A 1.2 kg battery rides on this lid of a rental quadcopter and presses on it with up to 70 N at full throttle. The lid rests on eight 6 mm standoffs with M3 threads at (±24, -84.5), (±15, ±43) and (±16, 104.5), measured from the craft's centre with the nose toward -y, and holds down two 2.5 mm camera plates by 5 mm long tabs at (±12.75, -87). Two 5.2 mm battery leads rise side by side through its tail at y = 105.5, between x = -6.1 and 5.1, and a 2 mm key must reach screws 27 mm below at (±25.4, ±37.2) with the lid on. Antennas stand close by; 500 a year, cheap to replace.

With eight supports the lid can be a flat sheet, so I rout it from 2 mm glass-epoxy laminate (FR4), which is cheap and doesn't shade the antennas. Its glass calls for carbide cutters and dust extraction.

The longest span is 86 mm, between the middle standoffs. If the pack bears at its centre, the stress is (70 x 86 / 4) / (40.6 x 2²/6) = 56 MPa. I leave the middle 34 mm of that stretch solid and put the lightening windows nearer the standoffs. At window corners I expect up to 120 MPa. Phenolic laminate would break at about that stress, so it has no margin at full throttle; FR4 bears about 340 MPa in bending, 2.8 times that peak. The lid weighs 27 g, some 7 g more than in phenolic.

The sides draw in to 40.6 mm at the waist, and the edge just clears a 2 mm key over the lower screws. An open notch 14 mm wide in the tail takes both leads, so the lid lifts off without unsoldering them. The tab slots have square ends, with the cutter's relief in their long sides. Two 3 mm holes lie behind the camera.

CAD program (CadQuery, mm):

```python
"""Top plate."""

import math
import cadquery as cq

M3_HOLE = 3.2
LEAD_IN = 0.3
TOP_T = 2  # glass-epoxy laminate (FR4); phenolic could break at the window corners
CHEEK_T = 2.5
NOSE_POST, MID_POST, TAIL_POST = (24, -84.5), (15, 43), (16, 104.5)
TOP_EDGE = [(4.5, -85.5, 7), (14, -96.5, 7), (24, -91.5, 12), (31.5, -81, 6), (23.3, -73.5, 4), (23, -50, 12), (26, -41.5, 8), (20.3, -31, 10), (20.3, 31.5, 10),
            (27.5, 45, 7), (20.5, 55, 12), (14.5, 81, 25), (21, 98, 10), (20.5, 108, 6), (14, 112.5, 4), (8, 112, 2), (7, 101, 5)]
TOP_WINDOWS = [[(2.2, -29.7, 1.5), (15.5, -29.7, 1.5), (2.2, -15.5, 1.5)], [(2.2, 33.7, 1.5), (2.2, 19, 1.5), (16, 33.7, 1.5)],
               [(11.3, -84.5, 1.5), (1.5, -76.5, 2.5), (12, -64, 1.5)]]
TOP_DIAMOND = [(0, -60, 1.2), (11.3, -51, 1.2), (0, -42, 1.2), (-11.3, -51, 1.2)]
TOP_SLOT = [((10.3, 55.5), 3.3), ((7.2, 75.5), 1.8)]  # ends of the tapered slots: centre, radius
TOP_HOLE, TOP_HOLE_D = (13, -58), 3
ROTORS = [(-1, 1, -1, 43), (-1, -1, 1, 24), (1, 1, 1, 31), (1, -1, -1, 54)]
CAMERA_W = 19
SHIM_T = 2
CHEEK_X = CAMERA_W / 2 + SHIM_T
TAB_L = 5
UPPER_TAB = -87
SLOT_W, SLOT_RELIEF = CHEEK_T + 0.1, 1.6  # the slots are as long as the tabs, with square ends


def rounded(corners):
    """A closed outline through corners (x, y, radius)."""
    arcs = []
    for k, (x, y, r) in enumerate(corners):
        p = cq.Vector(x, y)
        a, b = ((cq.Vector(*corners[(k + step) % len(corners)][:2]) - p).normalized() for step in (-1, 1))
        half = a.getAngle(b) / 2
        arcs.append((p + a * (r / math.tan(half)), p + (a + b).normalized() * (r / math.sin(half) - r), p + b * (r / math.tan(half))))
    start, middle, end = arcs[0]
    outline = cq.Workplane("XY").moveTo(start.x, start.y).threePointArc(middle, end)
    for start, middle, end in arcs[1:]:
        outline = outline.lineTo(start.x, start.y).threePointArc(middle, end)
    return outline.close()


def flipped(corners):
    return [(-x, y, r) for x, y, r in reversed(corners)]


def pair(x, y):
    return [(-x, y), (x, y)]


def four(x, y):
    return [(side * x, end * y) for side, end, *_ in ROTORS]


POSTS = pair(*NOSE_POST) + pair(*TAIL_POST) + four(*MID_POST)


def tab_slot():
    """Square ends bear on the tab; the cutter's room lies in the long sides."""
    x, y, r = SLOT_W / 2, TAB_L / 2, SLOT_RELIEF / 2
    return (
        cq.Workplane("XY")
        .moveTo(x, y)
        .threePointArc((x + r, y - r), (x, y - 2 * r))
        .lineTo(x, -y + 2 * r)
        .threePointArc((x + r, -y + r), (x, -y))
        .lineTo(-x, -y)
        .threePointArc((-x - r, -y + r), (-x, -y + 2 * r))
        .lineTo(-x, y - 2 * r)
        .threePointArc((-x - r, y - r), (-x, y))
        .close()
    )


def tapered_slot(ends):
    """Two round ends joined by their common tangents."""
    (a, ra), (b, rb) = [(cq.Vector(*centre), r) for centre, r in ends]
    along = (b - a).normalized()
    heading = math.atan2(along.y, along.x)
    spread = math.acos((ra - rb) / (b - a).Length)
    left, right = (cq.Vector(math.cos(heading + way * spread), math.sin(heading + way * spread)) for way in (1, -1))
    start, across = a + left * ra, b + right * rb
    return (
        cq.Workplane("XY")
        .moveTo(start.x, start.y)
        .threePointArc(a - along * ra, a + right * ra)
        .lineTo(across.x, across.y)
        .threePointArc(b + along * rb, b + left * rb)
        .close()
    )


plate = rounded(TOP_EDGE + flipped(TOP_EDGE)).extrude(TOP_T)
for window in [TOP_DIAMOND, *TOP_WINDOWS, *map(flipped, TOP_WINDOWS)]:
    plate = plate.cut(rounded(window).extrude(TOP_T))
for side in (-1, 1):
    plate = plate.cut(tapered_slot([((side * x, y), r) for (x, y), r in TOP_SLOT]).extrude(TOP_T))
for x, y in pair(CHEEK_X + CHEEK_T / 2, UPPER_TAB):
    plate = plate.cut(tab_slot().extrude(TOP_T).translate((x, y, 0)))

# M3 clearance holes with a lead-in above, then the plain holes
result = (
    plate.faces(">Z")
    .workplane(origin=(0, 0, TOP_T))
    .pushPoints(POSTS)
    .cskHole(M3_HOLE, M3_HOLE + 2 * LEAD_IN, 90)
    .pushPoints(pair(*TOP_HOLE))
    .hole(TOP_HOLE_D)
)
```
